- Single arm that a micro servo turns; users hook 0.8 mm wire links to it at several radii, the outermost at least 14 mm from the axis.
- Datum: the end of the output spline, z up. Spline: 21 teeth, 4.8 mm over tips, 4.4 at the roots, reaching down to z -3. The case's roof is at z -3.3.
- Pushed on by hand. The user then adds a 2 x 5 mm self-tapping screw, head 3.8 mm across and 1.6 high; the spline's pilot hole is 4.5 mm deep.
- At most 4.7 mm above the spline's end, screw included.
- Worst load: 0.157 N m at stall.
- 200,000 a year, indoors.

Seven holes at 2 mm pitch run from 4.3 to 16.3 mm from the axis. They are 1 mm wide for the wire, except the sixth, which is 1.6.

At stall the outer hole takes 157 / 16.3 = 9.6 N. The arm tapers from the 7 mm hub to a 4 mm tip and is 1.5 mm thick; bending peaks at the innermost hole, at about 12 MPa. Nylon carries that easily and gives a little when someone knocks the arm. It is injection moulded and parted under the arm.

The socket takes 2 mm of the spline, 0.03 mm tight, with a cone at its mouth to find the teeth. The hub stops 1.3 mm above the case.

A recess 1.2 mm deep leaves a 1 mm web over the spline. The screw clamps that web and has 4 mm left to bite, half a millimetre short of the pilot's end.

The model, in build123d:

```python
"""Horn. The arm lies along +x, and the top face at z = 0; the spline's end, the brief's datum, is at z = -2.2.
HORN_TOP and SPLINE_TOP are heights above the servo's base."""

from math import acos, degrees
from build123d import *

DRAFT = 0.5
EDGE = 0.2
LEAD_IN = 0.3
SMALL_LEAD_IN = 0.15
SPLINE_PRESS = 0.03
SPLINE_TEETH = 21
SPLINE_D = 4.8
SPLINE_ROOT_D = 4.4
SPLINE_TOP = 30.3
SPLINE_LAND = 0.12
HORN_TOP, HORN_H, HORN_HUB_D, HORN_T, HORN_TIP_D = 32.5, 4.2, 7, 1.5, 4
HORN_RECESS_D, HORN_RECESS_DEPTH, HORN_BORE = 4.8, 1.2, 2.2
HORN_HOLES, HORN_FIRST, HORN_PITCH, HORN_HOLE, HORN_LARGE_HOLE = 7, 4.3, 2, 1, 1.6
HORN_REACH = HORN_FIRST + (HORN_HOLES - 1) * HORN_PITCH
UP = (Align.CENTER, Align.CENTER, Align.MIN)


def level(z):
    return Plane.XY.offset(z)


def under(z):
    """The plane at height z that faces down."""
    return Plane((0, 0, z), x_dir=(-1, 0, 0), z_dir=(0, 0, -1))


def at_height(part, z):
    return part.edges().filter_by(lambda e: all(abs(e.position_at(t).Z - z) < 1e-4 for t in (0, 0.3, 1)))


def spline_outline(z, less=0.0):
    """The output serration at height z, smaller by less on the diameter."""
    step, half = 360 / SPLINE_TEETH, degrees(SPLINE_LAND / SPLINE_D)
    tooth = [(SPLINE_D, -half), (SPLINE_D, half), (SPLINE_ROOT_D, step / 2 - half), (SPLINE_ROOT_D, step / 2 + half)]
    with BuildSketch(level(z)) as outline:
        Polygon([Vector((d - less) / 2, 0).rotate(Axis.Z, k * step + a) for k in range(SPLINE_TEETH) for d, a in tooth], align=None)
    return outline.sketch


hub_r, tip_r = HORN_HUB_D / 2, HORN_TIP_D / 2
lean = acos((hub_r - tip_r) / HORN_REACH)
with BuildPart() as horn:
    with BuildSketch(level(-HORN_T)):
        with BuildLine():
            hub = CenterArc((0, 0), hub_r, degrees(lean), 360 - 2 * degrees(lean))
            tip = CenterArc((HORN_REACH, 0), tip_r, -degrees(lean), 2 * degrees(lean))
            Line(hub @ 1, tip @ 0)
            Line(tip @ 1, hub @ 0)
        make_face()
    extrude(amount=HORN_T, taper=2 * DRAFT)
    fillet(at_height(horn, 0), EDGE)
    with BuildSketch(under(-HORN_T)):
        Circle(hub_r)
    extrude(amount=HORN_H - HORN_T, taper=2 * DRAFT)
    # Splined socket, a press fit by hand
    extrude(spline_outline(-HORN_H, SPLINE_PRESS), amount=SPLINE_TOP - HORN_TOP + HORN_H, mode=Mode.SUBTRACT)
    with Locations((0, 0, -HORN_H)):
        Cone(SPLINE_D / 2 + SMALL_LEAD_IN, SPLINE_ROOT_D / 2 - SMALL_LEAD_IN, LEAD_IN + SMALL_LEAD_IN, align=UP, mode=Mode.SUBTRACT)
    CounterBoreHole(HORN_BORE / 2, HORN_RECESS_D / 2, HORN_RECESS_DEPTH, HORN_H)
    for k in range(HORN_HOLES):
        with Locations((HORN_FIRST + k * HORN_PITCH, 0)):
            Hole((HORN_LARGE_HOLE if k == HORN_HOLES - 2 else HORN_HOLE) / 2)

result = horn.part
```
